- End piece for the foot tread of a home inversion table, one at each end, 20,000 a year.
- Tread: flat steel tube, 50.8 x 15.875 mm outside, 1.2 mm wall, 3 mm outer corners, sawn square and painted.
- People step on and off barefoot and catch their ankles and shins on the tread's ends. The end must feel blunt, with no steel edge showing.
- It has to stay in when kicked sideways.
- Nothing else is near the tread's ends.

A flat cap would hide the steel but leave two hard corners at ankle height. I therefore let the head stand 13 mm beyond the tube and bow it across the width to a 42 mm radius. It falls to about 4 mm at the sides, and its edges are rounded by 2 mm.

It is moulded in LDPE, which is soft enough for bare skin and tough when kicked, and is parted under the head. The hollow follows the bow, so the roof stays about 2.2 mm thick and doesn't sink.

The skirt reaches 14 mm into the tube. It is 0.25 mm over the bore at its top and tapers for an easy start. Eight crush ribs, 0.7 mm over the bore across the plug, grip whatever size the tube and its paint turn out to be.

The part in CadQuery (millimetres):

```python
"""Tread plug."""

import cadquery as cq

SQUARE_WALL = 1.2
CORNER = 3
SNUG = 0.25
RIBBED = 0.7
RIB_R = 1
TREAD_WIDE = 50.8
TREAD_HIGH = 15.875
TREAD_BOW = 42
PLASTIC = 2.2


def rounded_rect(w, h, corner):
    return cq.Sketch().rect(w, h).vertices().fillet(corner)


def crush_ribs(length, spacing):
    rib = cq.Solid.makeCone(RIB_R - RIBBED / 2, RIB_R, length, pnt=cq.Vector(0, 0, -length))
    return cq.Workplane("XY").rarray(*spacing, 2, 2).eachpoint(lambda loc: rib.moved(loc))


def plug_block(w, h, corner, bottom, top, taper, edge, bow):
    """A drafted block with a rounded top edge; its top is flat, or bowed to a radius."""
    block = (
        cq.Workplane("XY", origin=(0, 0, bottom))
        .placeSketch(rounded_rect(w, h, corner))
        .extrude(top - bottom + bool(bow), taper=taper)
    )
    if bow:
        block = block.intersect(
            cq.Workplane("XZ", origin=(0, 0, top - bow)).circle(bow).extrude(h, both=True)
        )
    return block.faces(">Z").edges().fillet(edge)


w = TREAD_WIDE
h = TREAD_HIGH
wall = SQUARE_WALL
head = 13
depth = 14
edge = 2
bow = TREAD_BOW

skirt = (w - 2 * wall + SNUG, h - 2 * wall + SNUG)
ribs = [side + RIBBED - SNUG - 2 * RIB_R for side in skirt]
skirt_outline = rounded_rect(*skirt, CORNER - wall + 0.3)

piece = plug_block(w, h, CORNER, 0, head, 1, edge, bow)
seat = cq.Workplane("XY", origin=(0, 0, -3)).placeSketch(skirt_outline).extrude(3)
drafted = (
    cq.Workplane("XY", origin=(0, 0, -3))
    .workplane(invert=True)
    .placeSketch(skirt_outline)
    .extrude(depth - 3, taper=0.6)
)
hollow = plug_block(
    skirt[0] - 3.6, skirt[1] - 3.6, 1, -depth, head - PLASTIC, 0.6, 0.5, max(bow - PLASTIC, 0)
)

result = (
    piece.union(seat)
    .union(drafted)
    .union(crush_ribs(depth - 2, (ribs[0], ribs[1] / 2)))
    .union(crush_ribs(depth - 2, (ribs[0] / 2, ribs[1])))
    .cut(hollow)
)
```
